The front end of our spindle motor needs a shield that carries the locating bearing and bolts the motor to the machine. Zero is the mounting face on the axis, z into the motor.

Machine: FF350, a 300 mm spigot 5 high, four 18 mm holes on 350 at 45 degrees. The feet's soles lie 160 below the axis; stay above them. Bearing: 120 outside, z = 21 to 44, with 3.9 kN radial load. A cap, 158 across, z = 2 to 13, and a clamp plate, 156 across, behind z = 47, hold it with three M6 screws at radius 69. Housing: face at z = 48, bore 252 and 14 deep, a 5 mm dowel 137 above the axis, four M10 tie rods at radius 139.5 at 45 degrees. The coil end, 226 across, begins at z = 58. Joints must be IP65. Yearly need: 400.

A round flange for this bolt circle would be 400 mm across and hang 40 mm below the soles. This one is 314 mm square with its corners cut to a 392 mm circle. It clears the soles by 3 mm and still surrounds all four holes.

Grey iron, sand-cast, gives a stiff bearing seat and takes the shape cheaply. The flange is 20 mm thick. A ring-shaped hollow from the rear leaves a 14 mm web between hub and rim, with draft on its walls. Both sides are milled and the 120 mm seat is ground.

The rear spigot, 251.88 mm across and 12 mm long, has an O-ring groove. Bosses on the neck give the tie rods 21 mm of M10 thread. The cap's recess is 158.1 mm wide, with a lead-in that eases the cap's O-ring past the edge.

The part in CadQuery (millimetres):

```python
"""Flange shield."""

import math
import cadquery as cq

LEAD_IN = 0.5
DRAFT = 1.5
PITCH = {3: 0.5, 4: 0.7, 5: 0.8, 6: 1.0, 8: 1.25, 10: 1.5, 12: 1.5, 16: 1.5, 20: 2.5, 40: 1.5}
TAP_DRILL = {3: 2.5, 4: 3.3, 5: 4.2, 6: 5.0, 8: 6.8, 10: 8.5, 12: 10.5, 16: 14.5, 20: 17.5, 40: 38.5}
CLEARANCE = {3: 3.4, 4: 4.5, 5: 5.5, 6: 6.6, 8: 9.0, 10: 11.0}
HOUSING_AT = 48
SEAT_D = 252
SHIELD_SPIGOT_L = 12
SEAT_PLAY = 0.12
O_GROOVE_W = 4
O_GROOVE_DEPTH = 2.35
O_GROOVE_Z = 6
DOWEL_D = 5
DOWEL_R = 137
DOWEL_DEPTH = 9
TIE_R = 139.5
TIE_D = 10
FLANGE_W, FLANGE_T, FLANGE_CORNER_D, FLANGE_CORNER_R = 314, 20, 392, 14
FLANGE_PCD, FLANGE_HOLE_D, FLANGE_SPOT_D, FLANGE_SPOT_DEPTH = 350, 18, 34, 1.5
SPIGOT_D, SPIGOT_H = 300, 5
NECK_D, TIE_BOSS_D = 294, 24
CAP_AT = 2
CAP_T = 11
CAP_RECESS_D = 158.1
CAP_LEAD_IN = 1.5
CAP_SCREW_R = 69
CAP_SCREWS = 3
CAP_SCREW_START = 30
FRONT_HUB_END = 47
FLANGE_DISH = [(0, 3), (137, 3, 4), (141, -9), (0, -9)]
FLANGE_HOLLOW = [(0, 50), (84, 50), (89, 17, 6), (114, 17, 6), (117, 64), (0, 64)]
FRONT_BEARING = (65, 120, 23, 16)


def polar(radius, angle):
    return radius * math.cos(math.radians(angle)), radius * math.sin(math.radians(angle))


def bolt_circle(radius, count, start=0):
    return [polar(radius, start + k * 360 / count) for k in range(count)]


def on_face(body, points, z):
    return body.copyWorkplane(cq.Workplane("XY", origin=(0, 0, z))).pushPoints(points)


TIES = bolt_circle(TIE_R, 4, 45)
FLANGE_HOLES = bolt_circle(FLANGE_PCD / 2, 4, 45)
CAP_HOLES = bolt_circle(CAP_SCREW_R, CAP_SCREWS, CAP_SCREW_START)
DOWEL = [(0, DOWEL_R)]
TIE_TAP = 21


def drill_depth(size, thread_depth):
    return thread_depth + 2.5 * PITCH[size]


def profile(points):
    """A closed outline; a third number rounds that corner."""
    sketch = cq.Sketch().polygon([p[:2] for p in points + points[:1]])
    for x, y, radius in (p for p in points if len(p) == 3):
        corner = cq.selectors.NearestToPointSelector((x, y, 0))
        sketch = sketch.reset().vertices(corner).fillet(radius)
    return sketch.reset()


def turned(points):
    return cq.Workplane("XZ").placeSketch(profile(points)).revolve(360, (0, 0, 0), (0, 1, 0))


def band(bore, outside, z0, z1):
    return [(bore / 2, z0), (outside / 2, z0), (outside / 2, z1), (bore / 2, z1)]


def chamfered_bore(bore, z0, z1, lead=LEAD_IN):
    return [(bore / 2 + lead, z1), (bore / 2, z1 - lead), (bore / 2, z0 + lead), (bore / 2 + lead, z0)]


def o_groove(diameter, z):
    return band(diameter - 2 * O_GROOVE_DEPTH, diameter + 1, z - O_GROOVE_W / 2, z + O_GROOVE_W / 2)


def flange_outline():
    return (
        cq.Sketch()
        .rect(FLANGE_W, FLANGE_W)
        .circle(FLANGE_CORNER_D / 2, mode="i")
        .reset()
        .vertices()
        .fillet(FLANGE_CORNER_R)
        .reset()
    )


SHIELD_SPIGOT_R = (SEAT_D - SEAT_PLAY) / 2

end, recess, dish = HOUSING_AT + SHIELD_SPIGOT_L, CAP_AT + CAP_T, FLANGE_DISH[0][1]

flange = cq.Workplane("XY").placeSketch(flange_outline()).extrude(FLANGE_T, taper=DRAFT)
neck = (
    cq.Workplane("XY", origin=(0, 0, FLANGE_T))
    .circle(NECK_D / 2)
    .extrude(HOUSING_AT - FLANGE_T, taper=DRAFT)
)
tie_bosses = (
    cq.Workplane("XY", origin=(0, 0, FLANGE_T))
    .pushPoints(TIES)
    .circle(TIE_BOSS_D / 2)
    .extrude(HOUSING_AT - FLANGE_T, taper=DRAFT)
)
spigots = turned([(0, -SPIGOT_H), (SPIGOT_D / 2 - 1, -SPIGOT_H), (SPIGOT_D / 2, 1 - SPIGOT_H), (SPIGOT_D / 2, 0),
                  (SHIELD_SPIGOT_R, 0), (SHIELD_SPIGOT_R, end - 1), (SHIELD_SPIGOT_R - 1, end), (0, end)])
bore = turned([(0, dish), (CAP_RECESS_D / 2 + CAP_LEAD_IN, dish), (CAP_RECESS_D / 2, dish + CAP_LEAD_IN), (CAP_RECESS_D / 2, recess),
               *chamfered_bore(FRONT_BEARING[1], recess, FRONT_HUB_END, 1)[::-1],
               (FLANGE_HOLLOW[2][0], FRONT_HUB_END), (FLANGE_HOLLOW[2][0], end), (0, end)])

part = (
    flange.union(neck)
    .union(tie_bosses)
    .union(spigots)
    .cut(turned(FLANGE_DISH))
    .cut(turned(FLANGE_HOLLOW))
    .cut(bore)
    .cut(turned(o_groove(SEAT_D, HOUSING_AT + O_GROOVE_Z)))
)
part = on_face(part, FLANGE_HOLES, FLANGE_T).cboreHole(FLANGE_HOLE_D, FLANGE_SPOT_D, FLANGE_SPOT_DEPTH)
part = on_face(part, CAP_HOLES, FRONT_HUB_END).hole(CLEARANCE[6], FRONT_HUB_END)
part = on_face(part, DOWEL, HOUSING_AT).hole(DOWEL_D + 0.2, DOWEL_DEPTH)
part = on_face(part, TIES, HOUSING_AT).cboreHole(TAP_DRILL[TIE_D], TIE_D, TIE_TAP, drill_depth(TIE_D, TIE_TAP))

result = part
```
